- Keeps a small toothed-belt pulley on its shaft and the belt on the pulley.
- Datum: the pulley's outer face, on the shaft axis.
- Pulley: 30.7 mm over the teeth, with a fixed flange on its inner side only; 8 mm bore.
- Belt: 9 mm wide, 33.9 mm across its back where it wraps round.
- Shaft: ends 0.5 mm below the datum, with an M3 thread in its end.
- A cover stands 6.2 mm beyond the datum.
- The belt must go on sideways before this part is fitted.
- Turns at up to 6,000 rpm; the belt only rubs lightly on it.
- Four per robot, 2,400 a year.

One disc can do both jobs. A small end washer would hold the pulley, but the belt could still walk off. I make the washer 36 mm across instead, so it stands 1 mm above the belt's back and serves as the second flange. The pulley itself stays open on that side, and the belt slides on before the washer closes it.

DC01 sheet of 1.52 mm is stiff enough for a belt that only brushes it. With a 3 mm screw head on top, it leaves about 1.7 mm to the cover. Because the shaft ends 0.5 mm short, the M3 screw pulls the washer against the pulley and not against the shaft.

The 3.4 mm hole centres it closely enough. It is cut by laser, tumbled so that no burr can cut the belt, and zinc plated.

The model, in CadQuery:

```python
"""Wrist pulley washer."""

import math
import cadquery as cq

CLEAR_DRILL = {3: 3.4, 4: 4.5, 5: 5.5, 6: 6.6, 8: 9, 10: 11, 12: 13.5}


class Servo:
    def __init__(self, shaft, key, end_screw):
        self.shaft = shaft
        self.key = key
        self.end_screw = end_screw


SMALL = Servo(8, 2, 3)  # 40 frame, J5 and J6


class Pulley:
    def __init__(self, teeth, bore, hub, key, nose=0):
        self.teeth = teeth
        self.bore = bore
        self.hub = hub
        self.key = key
        self.nose = nose

    @property
    def pitch_d(self):
        return self.teeth * BELT_PITCH / math.pi

    @property
    def d(self):
        return self.pitch_d - 2 * BELT_LINE

    @property
    def flange(self):
        return round(self.d + 5)


BELT_PITCH = 5
BELT_LINE = 0.57
WASHER_T = 1.52
WRIST_PULLEY = Pulley(20, SMALL.shaft, 13, SMALL.key)


def pulley_washer_blank(p, motor):
    """Holds a pulley on its shaft. It is as wide as the pulley's flange and serves as the second one; on a pulley with a nose it would be only as wide as the hub."""
    return (
        cq.Workplane("XY")
        .circle((p.hub if p.nose else p.flange) / 2)
        .circle(CLEAR_DRILL[motor.end_screw] / 2)
    )


washer = pulley_washer_blank(WRIST_PULLEY, SMALL).extrude(WASHER_T)

result = washer
```
